A swivelling front caster of a shopping cart needs a fixed pivot pin under an aluminium beam 21.5 mm thick. All heights count down from the beam's underside. The caster's fork reaches from 20 to 77 mm and holds two needle bearings without inner rings (12 x 16 x 14), at 20.5 to 34.5 and 53.5 to 67.5 mm, and a thrust bearing (7 x 15 x 5) at 68 to 73 mm. The wheel axle is at 61 mm and trails the pivot by 18 mm. The pin carries 220 N of weight and a push of 410 N at axle height, must keep the caster on when the cart is lifted, and must let staff change a caster from below. Yearly need: 1,600.

Since the needles have no inner rings, the pin is their raceway. It is turned from 16MnCr5, case-hardened below the thread and ground on the journal and tip.

The push enters at the lower bearing, so bending peaks where the 12 mm journal meets the shank: with the weight's offset, (410 N x 41.5 mm + 220 N x 18 mm) / 169 mm³ = about 124 MPa. Above that the shank grows to 16 mm, with two flats for a 14 mm spanner.

An M12 thread goes up into the beam, and a 19 mm collar bears on its underside. Tightened to 50 N m, the thread pulls with about 20 kN, so the collar takes the bending and the 9.5 mm relief sees mainly tension. Corners at the relief and shank have 1 mm fillets.

Below the journal the pin steps down to 7 mm. That shoulder rests on the thrust bearing, and a groove near the tip takes a circlip under the fork.

The model, in CadQuery:

```python
"""Caster stem. Here z counts up from the ground, and the beam's underside is at z = 106."""

import cadquery as cq

CASTER_BOTTOM = 29
CASTER_TOP = 86
SHANK_D, SHANK_FLATS, COLLAR = 16, (14, 92, 102), (19, 3)  # flats for a 14 mm spanner: across, from, to
KINGPIN_THREAD, KINGPIN_RELIEF, KINGPIN_ROOT, KINGPIN_POINT = 12, (9.5, 3), 1, 1.2  # tightened to 50 N m, so that the collar takes the bending
NEEDLE = (12, 16, 14)
THRUST = (7, 15, 5)
THRUST_AT = 33
KINGPIN_GROOVE = (6.7, 0.9)
BEAM_BOTTOM = 106
SWIVEL_BOSS_TOP = 127.5
LEAD_IN = 0.4  # chamfer at the journal's lower end, which leads it into the needles


def stepped(steps, edge=0.3):
    """The (radius, height) profile of a shaft from (diameter, from, to) steps, with both ends chamfered."""
    points = [(d / 2, z) for d, z0, z1 in steps for z in (z0, z1)]
    (r0, z0), (r1, z1) = points[0], points[-1]
    return [(0, z0), (r0 - edge, z0), (r0, z0 + edge), *points[1:-1], (r1, z1 - edge), (r1 - edge, z1), (0, z1)]


KINGPIN_SHOULDER = THRUST_AT + THRUST[2]
KINGPIN_CLIP_AT = CASTER_BOTTOM - 0.1 - KINGPIN_GROOVE[1]
KINGPIN = [
    (THRUST[0] - 0.01, KINGPIN_CLIP_AT - 1.6, KINGPIN_CLIP_AT),
    (KINGPIN_GROOVE[0], KINGPIN_CLIP_AT, KINGPIN_CLIP_AT + KINGPIN_GROOVE[1]),
    (THRUST[0] - 0.01, KINGPIN_CLIP_AT + KINGPIN_GROOVE[1], KINGPIN_SHOULDER),
    (NEEDLE[0] - 0.01, KINGPIN_SHOULDER, CASTER_TOP + 1),
    (SHANK_D, CASTER_TOP + 1, BEAM_BOTTOM - COLLAR[1]),
    (COLLAR[0], BEAM_BOTTOM - COLLAR[1], BEAM_BOTTOM),
    (KINGPIN_RELIEF[0], BEAM_BOTTOM, BEAM_BOTTOM + KINGPIN_RELIEF[1]),
    (KINGPIN_THREAD, BEAM_BOTTOM + KINGPIN_RELIEF[1], SWIVEL_BOSS_TOP - 0.5),
]


def make_caster_stem():
    """The kingpin; the needles run on its hardened journal."""
    (across, low, high), r, top = SHANK_FLATS, KINGPIN_THREAD / 2, KINGPIN[-1][2]

    def is_root(e):
        z = e.Center().z
        return (e.radius() < r and CASTER_TOP < z < top - KINGPIN_POINT) or (
            e.radius() < COLLAR[0] / 2 - 1 and high < z < BEAM_BOTTOM - 1
        )

    def is_journal_end(e):
        return abs(e.Center().z - KINGPIN_SHOULDER) < 0.1 and e.radius() > THRUST[0] / 2

    profile = stepped(KINGPIN)[:-3] + [(r, top - KINGPIN_POINT), (r - KINGPIN_POINT, top), (0, top)]
    stem = (
        cq.Workplane("XZ")
        .polyline(profile)
        .close()
        .revolve(360, (0, 0, 0), (0, 1, 0))
        .edges("%CIRCLE")
        .filter(is_root)
        .fillet(KINGPIN_ROOT)
        .edges("%CIRCLE")
        .filter(is_journal_end)
        .chamfer(LEAD_IN)
    )
    flats = (
        cq.Workplane("XY", origin=(0, 0, low))
        .pushPoints([(across / 2 + 5, 0), (-across / 2 - 5, 0)])
        .rect(10, 20)
        .extrude(high - low)
    )
    return stem.cut(flats)


result = make_caster_stem()
```
